I'd like you to take the core of the robot's drive wheel. Datum is the wheel's centre, with z along the axle toward the gearbox.

A TPU tyre, 64 mm across and 15 mm wide, is injected round it afterwards. Its tread grooves go down to radius 30.8, and it wants at least 1.5 mm of rubber beneath them. The steel axle has a hexagon, 4.2 mm across flats, from z −4.7 to 5.6, where a round neck begins. A 7 mm retaining clip sits at z −5.8 to −5.2, and the axle ends at z −7.1. Neither may stand out of the wheel's side. On the gearbox side a fixed neck, 12 mm across, ends at z 5.8, and a fixed dust disc of radius 24 lies at z 7.9.

The wheel carries up to 8.5 N and 0.5 N m. Annual quantity: 120,000.

The hub must take torque from a small hexagon and stand up to a second moulding round its rim. ABS, moulded as a ribbed cup, does that with thin walls, provided that the second mould props them from inside.

The rim is crowned, radius 29.1 in the middle and 28.8 at the edges. The tyre can't walk off sideways, and the mould parts at the crown. That leaves 1.7 mm of rubber under the grooves. Six 1 mm ribs stiffen the cup, but they can't back the rim against injection pressure: at 20 MPa its open edge, 1.4 mm thick, would see 20 × 28.8 / 1.4 = 411 MPa, and ABS yields at about 40. The tyre's mould therefore needs a core that fills the cup, slotted for the ribs, and bears against the rim's inside.

The cup opens toward the gearbox, where the dust disc covers it out to radius 24, 0.4 mm away. A ring 3.4 mm wide stays open inside the rim. The closed side is dished by 2.4 mm, so clip and axle end stay inside.

The hexagon bore runs to z 5.6, clear of the fixed neck. It is 4.14 mm for the first 3 mm, a press fit, then opens by 0.6° a side for the mould. About 5.5 mm of the axle sits tight. At 0.5 N m the pressure near its corners is 500 / (6 × 5.5 × 2.42² / 12) = 31 MPa, which ABS carries briefly.

CAD program (FreeCAD, mm):

```python
"""Wheel hub."""

import math
import FreeCAD as App
import Part
from FreeCAD import Vector

WALL = 2.0
BLEND = WALL / 2
DRAFT = 0.6
PINION_GAP = 1.9
TYRE_W = 15.0
WHEEL_X = 94.0
HUB_R = 29.0
GEARBOX_X = 103.0
GEAR_LEVELS = (PINION_GAP, 5.35, 8.95)
AXLE_HEX = 4.2
BUSH = (9.0, 10.0)
HUB_DISH = 2.4
BUSH_Z = GEAR_LEVELS[2] - 0.15 - BUSH[1]
AXLE_NECK = BUSH_Z - 2.2


def rect(x0, x1, y0, y1, z):
    return Part.makePolygon([Vector(x0, y0, z), Vector(x1, y0, z), Vector(x1, y1, z), Vector(x0, y1, z), Vector(x0, y0, z)])


def hexagon(flats, z):
    r = flats / math.sqrt(3)
    corners = [Vector(r * math.cos(math.radians(60 * k)), r * math.sin(math.radians(60 * k)), z) for k in range(6)]
    return Part.makePolygon(corners + corners[:1])


def lean(z0, z1, taper):
    return abs(z1 - z0) * math.tan(math.radians(taper))


def drafted_rect(x0, x1, y0, y1, z0, z1, taper=DRAFT):
    """The rectangle at z0 drawn out to z1, its sides leaning in by taper degrees."""
    d = lean(z0, z1, taper)
    return Part.makeLoft([rect(x0, x1, y0, y1, z0), rect(x0 + d, x1 - d, y0 + d, y1 - d, z1)], True, True)


def drafted_hexagon(flats, z0, z1, taper=DRAFT):
    """The hexagon at z0 drawn out to z1, its sides leaning in by taper degrees."""
    return Part.makeLoft([hexagon(flats, z0), hexagon(flats - 2 * lean(z0, z1, taper), z1)], True, True)


def turned(*corners):
    """A profile (r, z) revolved about z."""
    points = [Vector(r, 0, z) for r, z in corners]
    face = Part.Face(Part.makePolygon(points + points[:1]))
    return face.revolve(Vector(0, 0, 0), Vector(0, 0, 1), 360)


def hub_rim():
    """Crowned, so that the tyre can't walk off."""
    return [(HUB_R - 0.2, -TYRE_W / 2), (HUB_R + 0.1, 0), (HUB_R - 0.2, TYRE_W / 2)]


def make_wheel_hub():
    w, web = TYRE_W / 2, 1.8
    face, neck = HUB_DISH - w, AXLE_NECK + GEARBOX_X - WHEEL_X
    # a ribbed cup, open toward the gearbox and dished for the clip
    part = turned((0, -w), *hub_rim(), (HUB_R - 1.6, w), (HUB_R - 1.8, web - w), (12.8, web - w), (8.8, face + web), (4.4, face + web), (4.3, neck), (0, neck))
    corner = [e for e in part.Edges if isinstance(e.Curve, Part.Circle)
              and abs(e.Curve.Radius - (HUB_R - 1.8)) < 1e-4 and abs(e.Curve.Center.z - (web - w)) < 1e-4]
    part = part.makeFillet(BLEND, corner)
    rib = drafted_rect(3.5, HUB_R - 1, -0.5, 0.5, w - 5, 1 - w, -DRAFT)
    part = part.multiFuse([rib.rotated(Vector(0, 0, 0), Vector(0, 0, 1), 60 * k) for k in range(6)]).removeSplitter()
    part = part.cut(turned((0, -w), (12.2, -w), (8.2, face), (0, face)))
    part = part.cut(drafted_hexagon(AXLE_HEX - 0.06, face, face + 3, 0))
    part = part.cut(drafted_hexagon(AXLE_HEX - 0.06, face + 3, w, -DRAFT))
    part = part.cut(drafted_hexagon(AXLE_HEX + 1, neck, neck - 0.5, 45))
    return part.removeSplitter()


result = make_wheel_hub()
Part.show(result)
```
